Inside a vacuum sensor, a fine heated coil is stretched along the axis of a tube with an 11 mm bore. Its near end is fixed to one pin. This part holds its far end and carries the current back to a second pin.

Datum: the inner face of the closure that holds the pins, on the tube's axis.

- Second pin: 1 mm across, parallel to the axis, 3.35 mm to one side (+y), projecting 6 mm.
- Coil: 0.5 mm across, on the axis, from 6 to 56 mm with its short straight ends.
- Coil's end tail: 0.3 mm thick, turned toward -y at 56 mm and 3 mm long. It is welded to this part.
- Keep at least 1.4 mm from the coil's side and 2 mm from the tube.
- Pull 10 mN; current 22 mA; the coil runs at up to 300 °C.
- Vacuum and acetone.
- Needed: 3,000 a year.

A single bent wire does both jobs, support and conductor. I use 1 mm 304L, which welds readily to the pin and is clean in vacuum.

The wire lies on the pin's inner side, at y = 2.35 mm, and overlaps it by 5 mm for spot welds. That leaves 2.35 - 0.5 - 0.25 = 1.6 mm to the coil and 2.65 mm to the tube. On the pin's outer side it would come within 0.65 mm of the tube.

The long leg is 55.65 mm. The foot's centreline then lies 0.65 mm beyond the tail's, so the two touch along their length. The foot is 5.35 mm long and reaches y = -3 mm, level with the tail's end.

The bend radius is 2 mm, twice the wire's diameter, so the wire does not crack. Stiffness is ample: held level, the rod droops less than 0.01 mm under its own weight.

The part in FreeCAD (millimetres):

```python
"""Support rod.

Origin: centre of the wire's end beside the pin, 1 mm from the closure's inner face and at y = 2.35 mm
from the tube's axis. -z runs into the tube, away from the closure.
"""

import FreeCAD as App
import Part
from FreeCAD import Vector

PIN_D = 1
PIN_PITCH = 4
ROD_LAP, ROD_BEND = 5, 2
FILAMENT_L = 50
TAIL_D = 0.3
TAIL_LAP = 3
PIN_YS = [n * PIN_PITCH - (PIN_D + TAIL_D) / 2 for n in (0, 1)]  # the filament lies on the axis, beside the first pin
ROD_Y = PIN_YS[1] - PIN_D
ROD_L, ROD_TIP = ROD_LAP + FILAMENT_L + (PIN_D + TAIL_D) / 2, ROD_Y + TAIL_LAP

down = Vector(0, 0, -1)
bend_start = Vector(0, 0, ROD_BEND - ROD_L)
bend_centre = Vector(0, -ROD_BEND, ROD_BEND - ROD_L)
bend_end = Vector(0, -ROD_BEND, -ROD_L)

shank = Part.makeCylinder(PIN_D / 2, ROD_L - ROD_BEND, Vector(0, 0, 0), down)
section = Part.Face(Part.Wire(Part.makeCircle(PIN_D / 2, bend_start, down)))
bend = section.revolve(bend_centre, Vector(-1, 0, 0), 90)
tip = Part.makeCylinder(PIN_D / 2, ROD_TIP - ROD_BEND, bend_end, Vector(0, -1, 0))
rod = shank.multiFuse([bend, tip]).removeSplitter()

result = rod
Part.show(result)
```
